- Links the two sliders under a wide keycap, so that pressing one end brings the other down.
- Datum: the pivot axis, midway between two clips.
- Clips: 1.68 mm bore, centred 11.9 mm to each side. Each has a gap 3.2 mm wide in its middle, where the wire leaves the axis.
- Sliders: also at ±11.9 mm, 8.6 mm from the axis measured level. Each has a throat 1.8 mm high and 2.2 mm wide, which moves from 4.4 to 0.4 mm above the axis. Behind the throat there is 2.8 mm of room.
- Load: 2 N at the cap's end puts 1.9 N up on one side and 1.9 N down on the other. The wire's own give may let the sliders differ by 0.25 mm.
- Indoor air, greased. 240,000 a year.

Stiffness matters here more than strength. At 1.6 mm diameter the wire has 0.08 mm of play in the clips. The couple of 1.9 x 8.6 = 16 N mm twists the 23.8 mm length by 0.008 rad, which lets the sliders differ by 0.07 mm, well inside 0.25.

Hard-drawn stainless steel keeps its shape if a user bends it while fitting, and has no plating to wear off in the clips. It is cut and bent on a wire former, both arms in one plane so that the cap sits level.

The bend radius is 1.6 mm, one wire diameter. The bend then just fits the 3.2 mm gap, and the wire is straight wherever the clip holds it.

The arms are 11 mm long. The throat lies 9.7 mm along the arm at rest and 8.6 mm at the bottom, so the end reaches 1.3 to 2.4 mm past it and stays within the room behind.

The part in CadQuery (millimetres):

```python
"""Short stabiliser wire."""

import cadquery as cq

SHORT_SPAN = 23.8
WIRE_D = 1.6
WIRE_BEND = 1.6
WIRE_ARM = 11
span = SHORT_SPAN

path = (
    cq.Workplane("XY")
    .moveTo(-span / 2, WIRE_ARM)
    .lineTo(-span / 2, WIRE_BEND)
    .tangentArcPoint((-span / 2 + WIRE_BEND, 0), relative=False)
    .lineTo(span / 2 - WIRE_BEND, 0)
    .tangentArcPoint((span / 2, WIRE_BEND), relative=False)
    .lineTo(span / 2, WIRE_ARM)
)

result = (
    cq.Workplane("XZ", origin=(-span / 2, WIRE_ARM, 0))
    .circle(WIRE_D / 2)
    .sweep(path)
)
```
